Please design the rotating cup of an outrunner motor that drives a drone's rotor directly. Depths run down from the face on which the rotor sits.

The cup holds a magnet ring, 131 mm outside, between 22 and 44 mm down. The ring must run true to the shaft, because the air gap to the stator is only 0.5 mm. The shaft is 15.01 mm across. Its 20 mm head rests on the top face, and the upper bearing's inner ring begins 25.5 mm down. The rotor is held by four M5 screws on a 38 mm circle. The windings reach up to 18 mm down, at radii from 46 to 57 mm, and need cooling air. The fixed hub's rim lies 54 mm down. Its bearing tube, 27 mm inside and 39 mm outside, comes up to 23 mm down.

Full throttle means 314 N of lift and 16 N m at 2,580 rpm; unloaded, it may reach 3,600 rpm. The yearly number is 8,000.

With an air gap of 0.5 mm, the magnet seat and the shaft bore have to share one axis. I die-cast the cup in A380, turn the outside and the rotor's seat first, then hold it by them and cut magnet seat and bore together.

The skirt is 136 mm across, which leaves a 2.5 mm wall round the ring, and a ledge sets the ring's height. The skirt ends 52 mm down, 2 mm clear of the fixed rim. The crown is 3 mm thick with its underside 14 mm down, so it clears the windings by 4 mm.

Eight windows, widening from 12 to 32 mm, let air through to the windings. Eight ribs between them stiffen the middle of the crown; they reach 21 mm down, 2 mm short of the hub's bearing tube. The shaft bore is 14.985 mm, a press fit 25.5 mm long with 0.025 mm of interference. Lift pushes the cup up against the shaft's head, so it doesn't depend on that press fit alone. It puts about 100 MPa of hoop tension into the sleeve round the shaft, which is only some 21 mm across. A bore of 14.96 mm would be too tight: its 0.05 mm of interference makes that about 200 MPa, and A380 yields at about 160 MPa.

The model, in CadQuery:

```python
"""Motor bell. The cup that carries the magnet ring, with cooling windows; its outside and the rotor's seat are turned true.
z runs up the shaft's axis and the rotor's seat lies at z = 105, so a depth below that face is 105 less z."""

import math
import cadquery as cq


def sin(degrees):
    return math.sin(math.radians(degrees))


def cos(degrees):
    return math.cos(math.radians(degrees))


def tan(degrees):
    return math.tan(math.radians(degrees))


HUB_Z = 44
STATOR_Z = 62
STATOR_H = 20
RING_D = 131
RING_H = 22
SHAFT_D = 15
BEARING_H = 9
SPACER_H = 14
SPIGOT_H = 1.5
WAVE_H = 2
FACE_STOCK = 0.5
SHAFT_PRESS = 0.015  # the shaft is 0.01 over its size, so 0.025 mm of interference: about 100 MPa in the sleeve
BEARING_Z = HUB_Z + SPIGOT_H + WAVE_H
LIP_Z = BEARING_Z + 2 * BEARING_H + SPACER_H
RING_Z = STATOR_Z + (STATOR_H - RING_H) / 2
BELL_D = 136
BELL_Z = 53
BELL_TOP = 94
ROTOR_Z = 105
BELL_WINDOWS = 8
HUB_CIRCLE = 38
HUB_SCREWS = [(HUB_CIRCLE / 2 * cos(a), HUB_CIRCLE / 2 * sin(a)) for a in range(45, 360, 90)]

r, shelf, foot, top, seat_r = BELL_D / 2, RING_Z + RING_H, BELL_Z - FACE_STOCK, ROTOR_Z + FACE_STOCK, (SHAFT_D - SHAFT_PRESS) / 2

# The cast cup, as corners (radius, z)
section = cq.Sketch().polygon([
    (RING_D / 2 - 0.3, foot), (r + 0.9, foot), (r + 0.3, BELL_TOP), (10.8, BELL_TOP), (10.4, top), (6.6, top),
    (7.2, LIP_Z - 0.5), (9.8, LIP_Z - 0.5), (10.8, BELL_TOP - 3), (r - 4.6, BELL_TOP - 3), (RING_D / 2 - 1.6, shelf - 0.5),
    (RING_D / 2 - 1.2, shelf - 0.5), (RING_D / 2 - 0.3, foot),
])
for x, z, radius in [(r + 0.3, BELL_TOP, 3), (10.8, BELL_TOP, 1), (10.8, BELL_TOP - 3, 1.5), (r - 4.6, BELL_TOP - 3, 1.5)]:
    section = section.reset().vertices(cq.selectors.NearestToPointSelector((x, z, 0))).fillet(radius)
bell = cq.Workplane("XZ").placeSketch(section.reset()).revolve(360, (0, 0, 0), (0, 1, 0))

# Screw bosses, narrowing towards the rotor's seat
boss_h = top - BELL_TOP + 1
bosses = (
    cq.Workplane("XY", origin=(0, 0, BELL_TOP - 1))
    .pushPoints(HUB_SCREWS)
    .circle(10 / 2 + boss_h * tan(2))
    .extrude(boss_h, taper=2)
)
bell = bell.union(bosses)

# Cooling windows, with a rib under the web between each two
window_section = cq.Sketch().polygon([(30, 6), (30, -6), (58, -16), (58, 16), (30, 6)]).vertices().fillet(4).reset()
window = cq.Workplane("XY", origin=(0, 0, BELL_TOP - 3)).placeSketch(window_section).extrude(3, taper=-6)
rib_draft = 8 * tan(4)
rib = (
    cq.Workplane("XY", origin=((9.5 + 36) / 2, 0, BELL_TOP - 2))
    .rect(36 - 9.5, 3.6)
    .workplane(offset=-8)
    .rect(36 - 9.5 - 2 * rib_draft, 3.6 - 2 * rib_draft)
    .loft(ruled=True)
)
for angle in range(0, 360, 360 // BELL_WINDOWS):
    bell = bell.cut(window.rotate((0, 0, 0), (0, 0, 1), angle))
    bell = bell.union(rib.rotate((0, 0, 0), (0, 0, 1), angle + 180 / BELL_WINDOWS))

# Turned faces
turned = (
    cq.Workplane("XZ")
    .polyline([
        (r, BELL_Z), (RING_D / 2 + 0.5, BELL_Z), (RING_D / 2, BELL_Z + 0.5), (RING_D / 2, shelf), (40, shelf), (40, LIP_Z), (seat_r, LIP_Z),
        (seat_r, ROTOR_Z), (r, ROTOR_Z),
    ])
    .close()
    .revolve(360, (0, 0, 0), (0, 1, 0))
)
bell = bell.intersect(turned)

# M5 threads, right through the bosses and the web
screw_holes = cq.Workplane("XY", origin=(0, 0, ROTOR_Z)).pushPoints(HUB_SCREWS).circle(5 / 2).extrude(-17)
result = bell.cut(screw_holes)
```
